Warm air from a robot's base leaves through a grille on the right of the front deck, above a 60 mm fan whose centre is 92 mm out from the centreline and 178 mm ahead of the base's centre. The deck is 4 mm thick. Its opening reaches from 125 to 226 mm ahead and out to 135 mm; its inner edge slants from 58.6 mm out at the rear to 47.5 mm at the front. Three corners have a radius of 10 mm and the inner rear one is sharp. A sensor's hood rises 28 mm from the deck beside the inner edge, with its foot 53 mm out at 121 mm ahead and 41 mm out at 230 mm ahead. The grille must keep fingers off the fan. It works indoors, and 60 are made a year.

Slanted slots, a fitted rim and a corner that climbs the hood make a shape that powder printing gives directly in PA12, and 60 a year would not repay a mould. It is painted.

A 2 mm plate overlaps the opening by 4 mm all round and hides its edge. Under it a 3 mm deep step fits the opening with 0.2 mm of play, which places the vent while its glue sets.

Five slots lie side by side, and the two longest cross the fan. They are 5 mm wide, too narrow for a finger, and together open about 1,500 mm², some three quarters of the fan's blade area. They sit in a triangular field sunk by 0.8 mm.

The inner rear corner runs up the hood in a tapering wedge. Its inner side is cut to the hood's own shape with a 0.2 mm seam, but only low down at the rear. Toward its tip and its front end the wedge as drawn falls 1 to 2 mm short of the hood; for an even seam it must be drawn 2 mm wider on that side, at foot and tip, before the cut. The top edge is rounded by 1.2 mm.

CAD program (build123d, mm):

```python
"""Right vent, drawn in its place: the origin is on the floor under the base's centre, -Y points ahead and -X to the right."""

from functools import cache
from build123d import *

Z = Vector(0, 0, 1)
SEAM = 0.2
DECK_Z = 230
FRONT_DECK_T = 4
HUMP_FOOT, HUMP_TOP, HUMP_Z = [(38, -258), (62, -38)], [(41, -122), (47, -52)], 262
HUMP_ROWS = [(0, 0), (0.35, 0), (0.7, 0.3), (0.92, 2), (1, 5)]  # share of the height, and how far the blend draws it in
VENT_OUTLINE, VENT_T, VENT_R = [(43, -230), (139, -230), (139, -121), (55, -121)], 2, 14
VENT_SLOTS, VENT_SLOT_W = [((128, -203 + 15 * k), (64 + 12.5 * k, -132)) for k in range(5)], 5
VENT_FIELD, VENT_SINK, VENT_EDGE = [(134, -219), (134, -126), (50, -126)], 0.8, 1.2  # the slots lie in a sunk triangle


def both_sides(half):
    """An outline from its half on +x."""
    return [*half, *((-x, y) for x, y in reversed(half) if x)]


def prism(plane, points, depth, radius=0, mode=Mode.ADD):
    """Extrudes an outline, with round corners, along the plane's normal."""
    with BuildSketch(plane) as outline:
        Polygon(*points, align=None)
        if radius:
            fillet(outline.vertices(), radius)
    extrude(outline.sketch, depth, dir=plane.z_dir, mode=mode)


def remove(*solids):
    add(list(solids), mode=Mode.SUBTRACT)


@cache
def hump_body(inset=0):
    low = DECK_Z + FRONT_DECK_T
    with BuildPart() as hump:
        for share, blend in HUMP_ROWS:
            front, rear = (Vector(a) + (Vector(b) - Vector(a)) * share for a, b in zip(HUMP_FOOT, HUMP_TOP))
            with BuildSketch(Plane.XY.offset(low + share * (HUMP_Z - inset - low))) as sketch:
                Polygon(*both_sides([(front.X - inset - blend, front.Y + 5 * inset + blend), (rear.X - inset - blend, rear.Y - inset - blend)]), align=None)
                fillet(sketch.vertices(), 18 - 6 * share - inset - blend)
        loft()
    return hump.part.solid()


def vent_outline(side, grow=0):
    with BuildSketch() as outline:
        Polygon(*[(side * x, y) for x, y in VENT_OUTLINE][::side], align=None)
        fillet([v for v in outline.vertices() if abs(v.X) > 100 or v.Y < -200], VENT_R)
        if grow:
            offset(amount=grow)
    return outline.sketch.face()


@cache
def make_left_vent():
    top = DECK_Z + FRONT_DECK_T
    x, y = VENT_OUTLINE[-1]
    with BuildPart() as part:
        extrude(Pos(Z=top) * vent_outline(1), VENT_T, dir=Z)
        fillet(part.edges().group_by(Axis.Z)[-1], VENT_EDGE)
        prism(Plane.XY.offset(top + VENT_T - VENT_SINK), VENT_FIELD, VENT_SINK, 4, Mode.SUBTRACT)
        extrude(Pos(Z=top) * vent_outline(1, -4 - SEAM), 3, dir=-Z)
        for z, centre, size in ((top + 1, (x + 2, y - 20), (14, 38)), (top + 17, (x - 7, y - 4), (4, 6))):  # the corner that runs up the lidar's hood
            with BuildSketch(Plane.XY.offset(z)):
                with Locations(centre):
                    Rectangle(*size)
        loft(ruled=True)
        remove(Pos(X=SEAM) * hump_body())
        with BuildSketch(Plane.XY.offset(DECK_Z)):
            for a, b in VENT_SLOTS:
                SlotCenterPoint((Vector(a) + Vector(b)) / 2, b, VENT_SLOT_W)
        extrude(amount=FRONT_DECK_T + VENT_T + 6, mode=Mode.SUBTRACT)
    return part.part


result = mirror(make_left_vent(), Plane.YZ)
```
